A 115 mm racing quadcopter needs a cover for its electronics that also holds the camera and takes daily crashes; 3,000 a year. From the centre of the frame plate's underside (z up, nose to -y), it mates with three M2 stud ends at (±18, 11.1) and (0, 29.1), rising from z = 13.2 to 18, two M2 screws coming up at (±5.5, -24.7) through the plate's top at z = 2, and a 14 mm wide camera with M2 side threads on a pivot at y = -18.5, z = 13.7, whose 11.6 mm lens tilts by hand from 20 degrees down to 45 up and must stay set. A video transmitter hangs inside, its board's top face at z = 19.7 with a 1.4 mm high shield on it, on M1.6 screws at (0, -8) and (0, 12). The 29 mm square board below, turned 45 degrees about (0, 11.1), sheds 12 W in bursts. It rides on soft 4.2 mm grommets round the three studs, which the cover must hold down at z = 13.2. Its USB socket, 7.5 mm wide, opens at the middle of the rear edge on the +x side and reaches z = 13.25. Propeller discs of 65 mm turn about (±37.2, ±43.8).

The cover must give in a crash and still clamp a camera, so it is moulded in TPU with a 1.1 mm wall and 1 degree of draft. A narrow pod holds camera and transmitter, and a low diamond-shaped deck covers the board, which keeps the sides clear of the discs.

The cheeks stand 14 mm apart at the camera. Their 2.1 mm holes have flat seats, so the screws squeeze the soft wall against the camera and friction holds the tilt. A lug under the brow stops the lens at full tilt. The nose opening widens forward to let a mould slide leave.

Three bosses have 1.7 mm holes with a lead-in: they push over the M2 studs and the threads bite, so no nuts are needed. The chin has 1.6 mm pilots and the transmitter's bosses 1.3 mm ones, for thread-forming screws. Two spoked vents of 6.6 mm over the board let heat out.

CAD program (build123d, mm):

```python
"""Canopy."""

import functools
import math
from build123d import *

STACK_Y, STACK_PATTERN, STACK_TURN = 11.1, 25.5, 45  # whoop board pattern, 25.5 x 25.5 mm
STACK_R = STACK_PATTERN / math.sqrt(2)
STACK = [(STACK_R, STACK_Y), (-STACK_R, STACK_Y), (0, STACK_Y + STACK_R), (0, STACK_Y - STACK_R)]
CHIN = [(5.5, -24.7), (-5.5, -24.7)]
M2_CLEAR = 2.1
M2_PILOT = 1.6
M2_GRIP = 1.7
M16_PILOT = 1.3
PLATE_T = 2
POST_H = 5
GROMMET_BELOW = 2.6
GROMMET_ABOVE = 2.4
BOARD_T = 1.2
BOARD_Z = PLATE_T + POST_H + GROMMET_BELOW
DECK_Z = BOARD_Z + BOARD_T + GROMMET_ABOVE
USB_AT = (11.8, -0.3)
WALL, DRAFT = 1.1, 1
DECK_SIDE, DECK_H, DECK_CORNER, DECK_EDGE, DECK_BLEND = 29.3, 5, 2.1, 0.7, 1.2
DECK_TOP = DECK_Z + DECK_H
BOSS_D, BOSS_LEAD = 4.2, 0.3
USB_NOTCH = (9.4, 0.8)  # in the skirt, over the socket
VENT_X, VENT_D, VENT_HUB, VENT_SPOKES, VENT_SPOKE_W, VENT_CORNER, VENT_DRAFT = 11, 6.6, 2.6, 7, 0.65, 0.1, 5
OPENING_W, OPENING_Z, OPENING_BACK = 12.2, (5.1, 25.6), -16
RIM_Y, CHIN_Y, CHIN_NOTCH = -23, -26.3, 7.6
CAMERA_Y = -18.5
CAMERA_Z = 13.7
CAMERA_W = 14
BROW_STOP_W, BROW_STOP_Y, BROW_STOP_Z = 2.4, -19.8, 23.2  # the lens meets it at full tilt
CHEEK_X, CHEEK_PAD_D = 8.15, 3.6
CHEEK_FOOT_Y, CHEEK_TOP_Y, CHEEK_R = -18.8, -6, 9.5
CREST_W = 0.9
RIM_FACE = [(-31, 3.2), (-30, 4.4), (-27.3, 15), (-21.7, 27)]
BROW_HOLLOW = [(-13.8, 27.7), (-17.2, 26.55), (-20.6, 25.8), (-21.7, 26.7)]
BROW_ROOF = [(OPENING_BACK, 24.7), (-21.2, 24.8), (-24.2, 25.7)]
POD = [
    ((-17, -1), (-30.5, -1), 8.2, 7.6, 2.2, 0),
    ((-16, 0.5), (-30.4, 5), 8.2, 6.9, 2.3, 0),
    ((-15, 2), (-30.1, 11), 8.3, 5.6, 2.6, 0),
    ((-14, 3), (-28.6, 17.2), 8.3, 5.6, 2.7, 0),
    ((-13, 4), (-25.7, 22.7), 8.4, 6.8, 2.6, 0),
    ((-12, 4.7), (-22.5, 25.9), 8.3, 9.8, 2.1, 0),
    ((-11, 5.3), (-19.2, 26.7), 8.4, 10.7, 1.9, 0),
    ((-9.5, 6), (-14.8, 27.3), 8.4, 11.2, 1.9, 0.4),
    ((-5.5, 7), (-7.5, 26.8), 8.6, 12.1, 1.8, 0.5),
    ((1, 8), (1, 25.9), 8.7, 12.4, 1.8, 0.5),
    ((8, 9), (9.2, 24.9), 8.4, 12.3, 1.85, 0.5),
    ((14, 10), (17.4, 23.9), 8.2, 12, 1.9, 0.4),
    ((18, 10.5), (24.9, 22.3), 8.0, 11.6, 2.0, 0.1),
    ((20, 10.5), (30.4, 20.3), 8.0, 11, 2.2, 0),
    ((21, 10), (32.3, 16.4), 8.0, 11, 2.1, 0),
    ((21.5, 9), (32.4, 10.7), 8.1, 10.5, 2.0, 0),
]
ARCH_ANGLES = (0, 12, 28, 44, 58, 70, 80, 86, 90)
ARCH_STEPS = (3, 3, 2, 2.6, 2.6, 2.2, 1.9, 1.5, 0.9, 0.6)
VTX_Y, VTX_Z, VTX_SCREWS, VTX_BOSS_D = 2, 18.9, 20, 3.6
VTX_SIZE = (9.6, 24, 0.8)
VTX_TOP = VTX_Z + VTX_SIZE[2]
VTX_HOLES = [(0, VTX_Y - VTX_SCREWS / 2), (0, VTX_Y + VTX_SCREWS / 2)]
BOTTOM = (Align.CENTER, Align.CENTER, Align.MIN)


def polar(r, angle):
    return r * math.cos(math.radians(angle)), r * math.sin(math.radians(angle))


def arch(foot, crown, half, depth, fullness, crest, wall):
    """One section of the pod: two drafted legs, a superellipse and a narrow crest."""
    foot, crown = Vector(0, *foot), Vector(0, *crown)
    up, spring = (crown - foot).normalized(), (crown - foot).length - depth - crest
    half, depth, crest = half - wall, depth - wall, 0 if wall else crest
    spots = [(half, -0.5), (half, spring / 2)]
    for angle in ARCH_ANGLES:
        c, s = polar(1, angle)
        r = (c ** fullness + s ** fullness) ** (-1 / fullness)
        spots.append((half * r * c, spring + depth * r * s + crest * math.exp(-(half * r * c / CREST_W) ** 2)))
    points = []
    for x, height in spots + [(-x, height) for x, height in reversed(spots[:-1])]:
        p = foot + up * height
        points.append(Vector(x * (1 - (p.Z - CAMERA_Z) * math.tan(math.radians(DRAFT)) / half), p.Y, p.Z))
    steps = ARCH_STEPS + ARCH_STEPS[::-1]
    curve = Edge.make_spline(points, parameters=[sum(steps[:k]) for k in range(len(points))])
    return Wire([curve, Edge.make_line(points[-1], points[0])])


def pod(wall=0):
    return Solid.make_loft([arch(*row, wall) for row in POD])


def deck(wall=0):
    with BuildPart() as diamond:
        with BuildSketch(Plane.XY.offset(DECK_Z - 1)):
            with Locations((0, STACK_Y)):
                RectangleRounded(DECK_SIDE - 2 * wall, DECK_SIDE - 2 * wall, DECK_CORNER - wall, rotation=STACK_TURN)
        extrude(amount=DECK_H + 1 - wall, taper=DRAFT)
        if not wall:
            fillet(diamond.edges().group_by(Axis.Z)[-1], DECK_EDGE)
    return diamond.part


def below_canopy(reach=45, depth=15):
    """All that lies below the canopy's lower edge."""
    with BuildPart() as below:
        with BuildSketch(Plane.YZ):
            with BuildLine():
                FilletPolyline((-reach, PLATE_T), (CHEEK_FOOT_Y, PLATE_T), (CHEEK_TOP_Y, DECK_Z), (reach, DECK_Z), radius=CHEEK_R)
                Polyline((reach, DECK_Z), (reach, -depth), (-reach, -depth), (-reach, PLATE_T))
            make_face()
        extrude(amount=reach, both=True)
        with BuildSketch(Plane.XY.offset(DECK_Z)):
            with Locations(Location((0, STACK_Y), STACK_TURN) * Pos(DECK_SIDE / 2, USB_AT[1])):
                Rectangle(4 * WALL, USB_NOTCH[0])
        extrude(amount=USB_NOTCH[1], taper=DRAFT)
    return below.part


def nose_facets(reach=12):
    """What the rim's band and the brow's hollow take off the pod."""
    (chin, low, middle, high), (fork, sag, floor, lip) = RIM_FACE, BROW_HOLLOW
    with BuildPart() as facets:
        with BuildSketch(Plane.YZ):
            with BuildLine():
                ThreePointArc(low, middle, high)
                Polyline(high, (chin[0], high[1]), chin, low)
            make_face()
            with BuildLine():
                ThreePointArc(fork, sag, floor)
                Polyline(floor, lip, (lip[0] + 1, fork[1]), fork)
            make_face()
        extrude(amount=reach, both=True)
    return facets.part


@functools.cache
def canopy_skin():
    """Pod and deck as one solid, blended where they meet."""
    parts, below, facets = [pod(), deck()], below_canopy(), nose_facets()
    with BuildPart() as skin:
        add(parts)
        add(below, mode=Mode.SUBTRACT)
        seam = [e for e in skin.edges().filter_by(GeomType.BSPLINE) if abs(abs(e.center().X) - CHEEK_X) < 2 and e.center().Z > DECK_Z + 1]
        fillet(seam, DECK_BLEND)
        add(facets, mode=Mode.SUBTRACT)
    return skin.part


def brow_stop():
    """The lug, and the roof that it hangs from."""
    with BuildPart() as lug:
        with BuildSketch(Plane.XZ.offset(-OPENING_BACK)):
            with Locations((0, BROW_STOP_Z)):
                Rectangle(BROW_STOP_W, 4, align=(Align.CENTER, Align.MIN))
        extrude(amount=OPENING_BACK - BROW_STOP_Y, taper=DRAFT)
        with BuildSketch(Plane.YZ):
            with BuildLine():
                Polyline(*BROW_ROOF, (BROW_ROOF[-1][0], BROW_STOP_Z + 5), (OPENING_BACK, BROW_STOP_Z + 5), close=True)
            make_face()
        extrude(amount=CHEEK_X, both=True)
    return lug.part


@functools.cache
def canopy_room():
    """The room inside, less the nose's thick rim and stop, the screw bosses and the camera's pads."""
    parts, stop = [pod(WALL), deck(WALL)], brow_stop()
    with BuildPart() as room:
        add(parts)
        add(stop, mode=Mode.SUBTRACT)
        with BuildSketch(Plane.XY.offset(PLATE_T - 1)):
            with Locations((0, RIM_Y)):
                Rectangle(3 * CHEEK_X, 12, align=(Align.CENTER, Align.MAX))
                RectangleRounded(CHIN_NOTCH, 2 * (RIM_Y - CHIN_Y), 1.5, mode=Mode.SUBTRACT)
        extrude(amount=32, mode=Mode.SUBTRACT)
        with BuildSketch(Plane.XY.offset(DECK_Z - 2)):
            with Locations(*[Location(at, math.degrees(math.atan2(at[1] - STACK_Y, at[0]))) * Pos(2, 0) for at in STACK[:3]]):
                SlotCenterToCenter(4, BOSS_D)
        extrude(amount=14, taper=-DRAFT, mode=Mode.SUBTRACT)
        with BuildSketch(Plane.XY.offset(VTX_TOP)):
            with Locations(*VTX_HOLES):
                Circle(VTX_BOSS_D / 2)
        extrude(amount=8, taper=-DRAFT, mode=Mode.SUBTRACT)
        with Locations(*[Location((side * CAMERA_W / 2, CAMERA_Y, CAMERA_Z), (0, side * 90, 0)) for side in (1, -1)]):
            Cylinder(CHEEK_PAD_D / 2 + 0.3, WALL, align=BOTTOM, mode=Mode.SUBTRACT)
    return room.part


def nose_opening(length=24):
    """It widens forward, so that the slide can leave."""
    (low, high), stop = OPENING_Z, brow_stop()
    with BuildPart() as opening:
        with BuildSketch(Plane(Plane.XZ.offset(length - OPENING_BACK).origin, x_dir=(0, 0, 1), z_dir=(0, 1, 0))):
            with Locations(((low + high) / 2, 0)):
                SlotOverall(high - low + 0.3, OPENING_W + 0.3)
        extrude(amount=length, taper=0.6)
        add(stop, mode=Mode.SUBTRACT)
    return opening.part


def vent_holes():
    with BuildSketch(mode=Mode.PRIVATE) as vent:
        Circle(VENT_D / 2)
        Circle(VENT_HUB / 2, mode=Mode.SUBTRACT)
        with PolarLocations(VENT_D / 4, VENT_SPOKES):
            Rectangle(VENT_D / 2 + 0.2, VENT_SPOKE_W, mode=Mode.SUBTRACT)
        fillet(vent.vertices(), VENT_CORNER)
    with BuildPart() as holes:
        with BuildSketch(Plane.XY.offset(DECK_TOP - WALL)):
            with Locations(Location((VENT_X, STACK_Y), 0), Location((-VENT_X, STACK_Y), 180)):
                add(vent.sketch)
        extrude(amount=WALL + 1, taper=-VENT_DRAFT)
    return holes.part


def pilot_holes():
    """The three stack bosses are pushed over the screws' ends. The chin and the transmitter's bosses take thread-forming screws."""
    with BuildPart() as pilots:
        for places, z, d, depth in ((STACK[:3], DECK_Z, M2_GRIP, 9), (CHIN, PLATE_T, M2_PILOT, 4.6), (VTX_HOLES[:1], VTX_TOP, M16_PILOT, 5.6), (VTX_HOLES[1:], VTX_TOP, M16_PILOT, 3.7)):
            with Locations(*[(x, y, z) for x, y in places]):
                Cylinder(d / 2, depth, align=BOTTOM)
        with Locations(*[(x, y, DECK_Z) for x, y in STACK[:3]]):
            Cone(M2_GRIP / 2 + BOSS_LEAD, M2_GRIP / 2, BOSS_LEAD, align=BOTTOM)
    return pilots.part


def pivot_hole(side, length=4):
    """With a shallow flat seat for the screw's head."""
    with BuildPart() as hole:
        with Locations(Location((side * CAMERA_W / 2, CAMERA_Y, CAMERA_Z), (0, side * 90, 0))):
            Cylinder(M2_CLEAR / 2, length, align=BOTTOM)
            with Locations((0, 0, CHEEK_X - CAMERA_W / 2)):
                Cylinder(CHEEK_PAD_D / 2, length, align=BOTTOM)
    return hole.part


skin, hollows = canopy_skin(), [canopy_room(), nose_opening(), vent_holes(), pilot_holes(), pivot_hole(1), pivot_hole(-1)]
with BuildPart() as canopy:
    add(skin)
    for hollow in hollows:
        add(hollow, mode=Mode.SUBTRACT)

result = canopy.part
```
